Design the piece that ties the lifting handle and two wheel scrapers to the tail of a mower's welded steel frame. It welds to the rear face of a 25.4 mm square cross tube, 444 mm long, whose top lies 268 mm above the ground. Behind it, 7 mm away, stands a plastic wall that leans back 2 degrees and must carry no load; foam rings fill that gap round each fastener.

The handle's two legs end flat on this piece, 174 mm each side of the centre line and 334 mm up, and M8 screws enter them from the frame's side. The scrapers hang on M6 screws put in from outside, 146 mm each side, 238 and 282 mm up. People pull up on the handle with 700 N, 67 mm behind the piece's face. It gets wet now and then. 800 a year.

Everything that meets this piece lies in one leaning plane, so a flat plate welded at 2 degrees does the job without a bend. It is laser-cut from 6.35 mm S235, 400 × 136 mm, just large enough to surround the six fixing points.

The handle's screws come from inside, so their holes are a plain 10 mm. The scrapers' screws come from outside, so those four holes are tapped M6 in the plate itself, and no one has to hold a nut behind it.

Each handle leg brings 350 N × 70 mm = 24.5 N m. A window of 240 × 52 mm takes out 0.6 kg and leaves a strip 80 mm wide at each end. Through a scraper hole 74 mm remain, with a section modulus of 497 mm³, so the stress is 49 MPa. The window starts above the cross tube, so the weld keeps the plate's full width. Along the tube's lower edge it can't run through: the lower scraper holes end less than 2 mm below the tube, and a bead would run into their threads. So that weld stops 10 mm short of each hole's edge on both sides, which leaves it out from 133 to 159 mm each side of the centre line, and all four holes are tapped after welding. Under each 80 mm strip 54 mm of it remain. The handle pulls on them with 24.5 N m / 25.4 mm, about 1 kN, which is 9 MPa even in a throat of 2 mm.

The part in CadQuery (millimetres):

```python
"""Rear plate, drawn flat: x across from the centre line, y up the slope from 178 mm above the ground, z toward the tail."""

import cadquery as cq

TUB_FLOOR_Z = 178
THICK = 6.35
HANDLE_Y = 174
HANDLE_Z = 334
SCRAPER_Y = 146
SCRAPER_Z = (238, 282)
SIDES = (-1, 1)  # left, right


def oblong(length, width, radius, x=0, y=0):
    return (
        cq.Workplane("XY")
        .center(x, y)
        .rect(length, width)
        .extrude(THICK)
        .edges("|Z")
        .fillet(radius)
    )


HANDLE_SPOTS = [(s * HANDLE_Y, HANDLE_Z - TUB_FLOOR_Z) for s in SIDES]
# tapped M6 after welding; the weld along the cross tube's lower edge leaves out 26 mm, centred on each lower hole
SCRAPER_SPOTS = [(s * SCRAPER_Y, z - TUB_FLOOR_Z) for s in SIDES for z in SCRAPER_Z]

plate = (
    oblong(400, 136, 8, 0, 108)
    .faces(">Z")
    .workplane(origin=(0, 0, 0))
    .pushPoints(HANDLE_SPOTS)
    .hole(10)
    .pushPoints(SCRAPER_SPOTS)
    .hole(6)
    .cut(oblong(240, 52, 16, 0, 126))
)

result = plate
```
